Pull on a servo motor's shaft ends up in its rear bearing, and this piece stops that bearing from leaving its housing. It also helps screen the phase leads from the rotor. Datum: bearing axis and the bearing's exposed face; mm.

- Outer ring: 47 outside, flat face from 38.4 to 45 across, standing 0.3 proud of the housing; clamp this ring alone
- Rotating inner ring and seal: up to 38.4 across must stay untouched
- Housing: four M4 threads at radius 28, at 45° to the axes; two blind holes, 4.4 across and 10.5 deep, at (0, ±29)
- Each screw is set to 1.2 N m, about 1,500 N
- A circuit board around it leaves 72 across
- Axial load: 343 N
- About 90 °C, dry
- 20,000 a year

The screws load this plate far more than the shaft does: 4 × 1,500 = 6,000 N against 343 N. They pull at radius 28 mm while the bearing pushes back near 21.25 mm, so the plate is bent like a dished washer.

The moment in the ring is 6,000 × 6.75 / 6.28 = 6,450 N mm. Beside a screw hole the section is 10.5 mm wide. At 4 mm thick that gives 230 MPa; 3 mm would give about 410 MPa, past the yield of S355. So it is 4 mm S355, stamped and zinc plated.

The 40 mm bore overlaps the outer ring and clears the seal. The 70 mm outside leaves 1 mm to the board, which closes the wall in front of the leads. Two 4 mm pegs, half sheared from the plate itself and 2 mm high, locate it without loose pins.

The model, in CadQuery:

```python
"""Bearing retainer.

z = 0 is the face under the screw heads. The bearing's exposed face lies at z = 4, and the pegs point on from there into the housing.
"""

import math
import cadquery as cq

CLEAR = {2: 2.2, 2.5: 2.9, 3: 3.4, 4: 4.5, 6: 6.6}
REAR_SHOULDER_D = 40
MOUNT_R = 29  # the housing's two blind holes, which take the pegs
RETAINER_D = 70
RETAINER_T = 4
RETAINER_R = 28
RETAINER_SCREW = (4, 12)
RETAINER_PEG = (4, 2)  # half sheared; two of them centre and clock it


def polar(radius, angle):
    return radius * math.cos(math.radians(angle)), radius * math.sin(math.radians(angle))


def pinwheel(x, y):
    """A place on one side, and its copies on the other three."""
    return [(x, y), (-y, x), (-x, -y), (y, -x)]


RETAINER_SCREWS = pinwheel(*polar(RETAINER_R, 45))
MOUNTS = [(0, MOUNT_R), (0, -MOUNT_R)]

retainer = (
    cq.Workplane("XY")
    .circle(RETAINER_D / 2)
    .circle(REAR_SHOULDER_D / 2)
    .extrude(RETAINER_T)
    .faces(">Z")
    .workplane()
    .pushPoints(RETAINER_SCREWS)
    .hole(CLEAR[RETAINER_SCREW[0]])
    .faces(">Z")
    .workplane()
    .pushPoints(MOUNTS)
    .circle(RETAINER_PEG[0] / 2)
    .extrude(RETAINER_PEG[1])
    .faces("<Z")
    .workplane()
    .pushPoints(MOUNTS)
    .circle(RETAINER_PEG[0] / 2)
    .cutBlind(-RETAINER_PEG[1])
)

result = retainer
```
